In a corner of a mobile robot's skirt, two sensors share one oval opening of 58 x 26 mm, centred 125 mm above the floor in a curved 3 mm ABS wall that leans back 7 degrees. An ultrasonic sensor, 18 mm across, must look level and 15 degrees outward; a floor sensor with two 2.9 mm screws 22 mm apart must see the floor about 205 mm ahead of the opening along that same direction, past the other's sound path. The piece that holds both closes the opening against splashes and knocks, and 200 are needed a year.

Two sensor axes, a curved wall and a flared horn leave no common direction in which a mould could open. At 200 a year I print it in PA12 powder, which needs no supports inside the horn.

The ultrasonic sensor's face sits 20 mm behind the mouth. From there a horn widens to 52 x 21 mm, so the rim doesn't stand in the sound. The floor sensor sits above and behind it, 22 mm over the mouth's centre and 30 mm back, and looks out through the same mouth. Its angle follows: (125 + 22) / (205 + 30) gives 32 degrees down. It has a 7 mm sight hole and two pilot holes for its screws. The block round the sight hole is 26 mm long, so that it runs into the lap behind the wall. At 24 mm it would stop about 0.4 mm short, and the hole would break out through the horn's roof in a slit of about 3 x 0.5 mm, which would let splashes into the skirt.

A spigot fills the skirt's opening with 0.3 mm for adhesive. Behind the wall a 4 mm lap follows the skirt's curve and adds bonded area, since a knock from outside pulls the piece away from the wall.

CAD program (build123d, mm):

```python
"""Right sensor pod."""

import math
from bisect import bisect
from functools import cache
from build123d import *

WALL = 3  # formed ABS
DRAFT = math.tan(math.radians(3))
GLUE = 0.3  # bond line
LAP_GLUE = GLUE / 2  # under a lap that is pressed on
TOOL_RUN = 10  # a formed wall runs on past its parting plane, and is trimmed
SONAR_D = 18
SONAR_SEAT = 3.3
SKIRT = [(-15, 251, 250, 250, 6.2, 0), (25, 246, 248, 248, 6.2, 0), (145, 231, 243, 243, 6.3, 0), (265, 216, 238, 238, 6.4, 0),
         (297, 212, 236.5, 236.5, 6.4, 0), (318, 207, 235, 235, 6.5, 0), (331, 200, 233, 233, 6.7, 0),
         (340, 191, 229, 229, 6.9, 0), (350, 172, 212, 212, 6.9, 0)]
POD_X, POD_Z, POD_OPENING, POD_MOUTH = 160, 125, (58, 26), (52, 21)
POD_YAW, POD_DEPTH, POD_LAP, POD_WALL = 15, 20, 4, 2
DROP_PITCH, DROP_RISE, DROP_SEAT, DROP_EYE_D, DROP_EAR = 32, 3, 36, 7, 11  # the floor sensor sees the floor 205 ahead of the mouth
PILOT = {2.2: 1.7, 2.9: 2.3}
UP = (0, 0, 1)
RIGHT = (1, 0, 0)
FRONT = (0, -1, 0)
BACK = (0, 1, 0)
HANGING = (Align.CENTER, Align.CENTER, Align.MAX)


def pair(x, y=0):
    return [(-x, y), (x, y)]


def at(point, way=UP, across=None):
    """The place at point whose z axis runs along way."""
    return Plane(origin=point, z_dir=way, x_dir=across or (BACK if abs(Vector(way).normalized().X) > 0.9 else None)).location


def smooth(rows, count):
    """Rows at even steps, on curves through the given ones that never overshoot."""
    steps = [math.hypot(b[0] - a[0], (b[1] - a[1]) / 2 + (b[2] - a[2] + b[3] - a[3]) / 4 + (b[5] - a[5]) / 2) for a, b in zip(rows, rows[1:])]
    rates = [[(v - u) / h for u, v in zip(a, b)] for a, b, h in zip(rows, rows[1:], steps)]
    slopes = [rates[0], *([2 * p * q / (p + q) if p * q > 0 else 0 for p, q in zip(a, b)] for a, b in zip(rates, rates[1:])), rates[-1]]
    out = []
    for i in range(count):
        s, k = i * sum(steps) / (count - 1), 0
        while k < len(steps) - 1 and s > steps[k]:
            s, k = s - steps[k], k + 1
        t, h = s / steps[k], steps[k]
        out.append([(1 + 2 * t) * (1 - t) ** 2 * a + t * (1 - t) ** 2 * h * p + t * t * (3 - 2 * t) * b + t * t * (t - 1) * h * q
                    for a, b, p, q in zip(rows[k], rows[k + 1], slopes[k], slopes[k + 1])])
    return out


def row_at(rows, z):
    fine = smooth(rows, 240)
    k = min(max(bisect([r[0] for r in fine], z), 1), len(fine) - 1)
    share = (z - fine[k - 1][0]) / (fine[k][0] - fine[k - 1][0])
    return [a + (b - a) * share for a, b in zip(fine[k - 1], fine[k])]


def oval(row, turn, draft, side):
    """A point of a section. Past its parting plane a half section runs on straight."""
    _, half, front, back, fullness, shift = row
    c, s = math.cos(turn), math.sin(turn)
    if side * s < 0:
        y = s * (back if side > 0 else front)
        return Vector(math.copysign(half + draft * abs(y), c), y + shift)
    r = (abs(c) ** fullness + abs(s) ** fullness) ** (-1 / fullness)
    y = (back if s > 0 else front) * r * s
    return Vector((half - draft * abs(y)) * r * c, y + shift)


def section(row, inset=0, side=0, draft=0, z=0, rake=0):
    """One section as a face; side 1 or -1 gives its back or its front half."""
    if side:
        past = math.asin(TOOL_RUN / row[3 if side > 0 else 2])
        turns = [(side < 0) * math.pi - past + k * (math.pi + 2 * past) / 28 for k in range(29)]
    else:
        turns = [k * math.pi / 20 for k in range(40)]
    points = []
    for turn in turns:
        way = (oval(row, turn + 1e-4, draft, side) - oval(row, turn - 1e-4, draft, side)).normalized()
        point = oval(row, turn, draft, side) + Vector(-way.Y, way.X) * inset
        y = row[5] - side * TOOL_RUN if side and turn in (turns[0], turns[-1]) else point.Y
        points.append(Vector(point.X, y, z + rake * y))
    curve = Edge.make_spline(points, periodic=not side, parameters=list(range(len(points) + (not side))))
    return Face(Wire([curve, Edge.make_line(points[-1], points[0])] if side else [curve]))


def skin(rows, count, inset=0, side=0, draft=0, rake=0, crown=0, lid=0):
    """A solid lofted through rows, or the room that lies inset inside it. crown drafts what faces up; lid lowers its last section."""
    fine, faces = smooth(rows, count), []
    for k, row in enumerate(fine):
        low, high = fine[max(k - 1, 0)], fine[min(k + 1, count - 1)]
        deep = 2 if side < 0 else 3
        lean = math.atan2((low[1] - high[1] + low[deep] - high[deep] + low[5] - high[5]) / 2, high[0] - low[0])
        z = row[0] - max(inset * math.sin(lean), lid * (k == count - 1)) if lid else row[0] - inset * math.sin(lean)
        faces.append(section(row, inset * math.cos(lean), side, draft, z, rake - side * crown * math.sin(lean)))
    return Solid.make_loft([face.outer_wire() for face in faces])


@cache
def skirt_skin(side, inset=0):
    return skin(SKIRT, 36, inset, 1, DRAFT).rotate(Axis.Z, -90 * side)


def skirt_depth(x, z):
    """How far the skirt's front and back walls lie from the middle of the base."""
    _, depth, width, _, n, _ = row_at(SKIRT, z)
    return (depth - DRAFT * abs(x)) * (1 - (abs(x) / width) ** n) ** (1 / n)


def pod_at(side):
    """The mouth of a front sensor pod; z looks out and y up."""
    return at((side * POD_X, -skirt_depth(POD_X, POD_Z), POD_Z), FRONT, RIGHT) * Rot(0, side * POD_YAW, 0)


def drop_sensor_at(side):
    """Its seat in a front pod; it looks along -z, down through the pod's mouth."""
    return pod_at(side) * Pos(0, DROP_RISE, 0) * Rot(180 + DROP_PITCH, 0, 0) * Pos(0, 0, DROP_SEAT)


def oval_opening(x, z, size, grow=0):
    """As seen along y."""
    with BuildSketch(Plane.XZ) as opening:
        with Locations((x, z)):
            SlotOverall(size[0] + 2 * grow, size[1] + 2 * grow)
    return opening.sketch


def horn(mouth, depth, run):
    """The hollow that flares from a sonar's face, z = 0, to an oval mouth at depth and so far beyond, and the sonar's bore."""
    throat = (SONAR_D + 3, SONAR_D + 1)
    with BuildPart() as hollow:
        with BuildSketch():
            SlotOverall(*throat)
        with BuildSketch(Plane.XY.offset(depth + run)):
            SlotOverall(*[near + (far - near) * (depth + run) / depth for near, far in zip(throat, mouth)])
        loft()
        Cylinder(SONAR_D / 2, SONAR_SEAT, align=HANGING)
    return hollow.part


side = 1

face, seat = pod_at(side) * Pos(0, 0, -POD_DEPTH), drop_sensor_at(side)
with BuildPart() as spigot:
    extrude(oval_opening(side * POD_X, POD_Z, POD_OPENING, -GLUE), amount=300, dir=FRONT)
    add(skirt_skin(side), mode=Mode.INTERSECT)
    add(skirt_skin(side, WALL + 1), mode=Mode.SUBTRACT)
with BuildPart() as body:
    with BuildSketch(Plane(face).offset(-SONAR_SEAT)):
        SlotOverall(SONAR_D + 5, SONAR_D + 4.5)
    with BuildSketch(Plane(pod_at(side))):
        SlotOverall(POD_MOUTH[0] + 3 * POD_WALL, POD_MOUTH[1] + 2 * POD_WALL)
    loft()
    with Locations(seat):
        Box(2 * DROP_EAR + 7, DROP_EYE_D + 3, DROP_SEAT - 10, align=HANGING)  # runs into the lap, so that the sight hole opens only into the horn
    add(skirt_skin(side, WALL + GLUE + POD_WALL / 2), mode=Mode.INTERSECT)
with BuildPart() as pod:
    extrude(oval_opening(side * POD_X, POD_Z, POD_OPENING, POD_LAP), amount=300, dir=FRONT)
    add(skirt_skin(side, WALL + LAP_GLUE), mode=Mode.INTERSECT)
    add(skirt_skin(side, WALL + GLUE + POD_WALL), mode=Mode.SUBTRACT)
    add([spigot.part, body.part])
    add(face * horn(POD_MOUTH, POD_DEPTH, 5), mode=Mode.SUBTRACT)
    with Locations(seat):
        Cylinder(DROP_EYE_D / 2, DROP_SEAT, align=HANGING, mode=Mode.SUBTRACT)
        with Locations(*pair(DROP_EAR)):
            Cylinder(PILOT[2.9] / 2, 9, align=HANGING, mode=Mode.SUBTRACT)

result = pod.part
```
